- A magnetic safety switch must see that a cabinet's side door is shut. This part holds the switch still, opposite a magnet on the door.
- Datums: the rear face of the front post, a 40 mm square steel tube with 2.5 mm corner radii, and the cabinet's outer side.
- Magnet: its middle is 33 mm behind the post, and its face 15.3 mm inside the cabinet's side. The switch needs a gap of 3 mm to it.
- Switch: 88 x 25 x 13 mm, mounted upright, with two 4.5 mm holes for M4, 78 mm apart, in ears 3 mm thick. It is screwed on from the open door's side.
- The door's folded edge reaches 25 mm inside the cabinet's side, next to the post, and swings outward.
- Load: a knock of 50 N by a hand at the switch.
- 120 a year, left and right alike.

The switch's back has to lie 15.3 + 3 + 13 = 31.3 mm inside the cabinet's side, and that plane meets the flat of the post's rear face. So a flat plate, welded by its edge to the post, is all that is needed. It is laser-cut from 4 mm S235. It stays 6.3 mm clear of the door's folded edge.

The plate stands 48 mm out from the post, 2.5 mm past the switch, and is 96 mm long, 4 mm past each end. Two M4 threads, 78 mm apart, take the screws from the door's side. At 4 mm they have nearly six turns.

The long welded edge keeps the gap steady: 50 N at 33 mm, on 96 x 4²/6 = 256 mm³, gives 6 MPa, and the plate moves less than 0.01 mm.

The shape is symmetrical and the threads go right through, so one part fits both sides. The free corners are rounded to 5 mm.

The part in build123d (millimetres):

```python
"""Switch lug.

Origin under the switch's middle, on the plate's face away from the switch; z points to the cabinet's outer side, and the post's rear face is at y = -33.
SKIN and SENSOR_Y are measured from the cabinet's front: to the post's front face and to the switch's middle.
"""

from build123d import *

Z = Vector(0, 0, 1)
BOTH = (-1, 1)
SKIN = 2
POST = 40
LUG_T = 4
SENSOR_HOLES = 78
SENSOR_Y = 75
SENSOR_LUG = (96, 48)


def at(point, z=Z, x=None):
    """A place with its own z axis, and x axis if that matters."""
    return Plane(origin=point, x_dir=x, z_dir=z).location


def rod(d, length, starts=((0, 0, 0),), along=Z, mode=Mode.ADD):
    with Locations(*[at(p, along) for p in starts]):
        Cylinder(d / 2, length, align=(Align.CENTER, Align.CENTER, Align.MIN), mode=mode)


def drill(d, depth, mouths=((0, 0, 0),), along=Z):
    rod(d, depth, mouths, along, Mode.SUBTRACT)


def outline(points, plane=Plane.XY):
    """A polygon; a third number rounds that corner."""
    with BuildSketch(plane) as sketch:
        Polygon(*[p[:2] for p in points], align=None)
        for u, v, *radius in points:
            if radius:
                fillet(sketch.vertices().sort_by_distance((u, v))[0], radius[0])
    return sketch.sketch


def prism(points, z, plane=Plane.XY, mode=Mode.ADD):
    z0, z1 = z if isinstance(z, tuple) else (-z / 2, z / 2)
    extrude(outline(points, plane.offset(z0)), z1 - z0, dir=plane.z_dir, mode=mode)


SENSOR_SCREWS = [(s * SENSOR_HOLES / 2, 0) for s in BOTH]

(long, wide), root = SENSOR_LUG, SKIN + POST - SENSOR_Y
with BuildPart() as lug:
    prism([(-long / 2, root), (long / 2, root), (long / 2, root + wide, 5), (-long / 2, root + wide, 5)], (0, LUG_T))
    drill(4, LUG_T, SENSOR_SCREWS)

result = lug.part
```
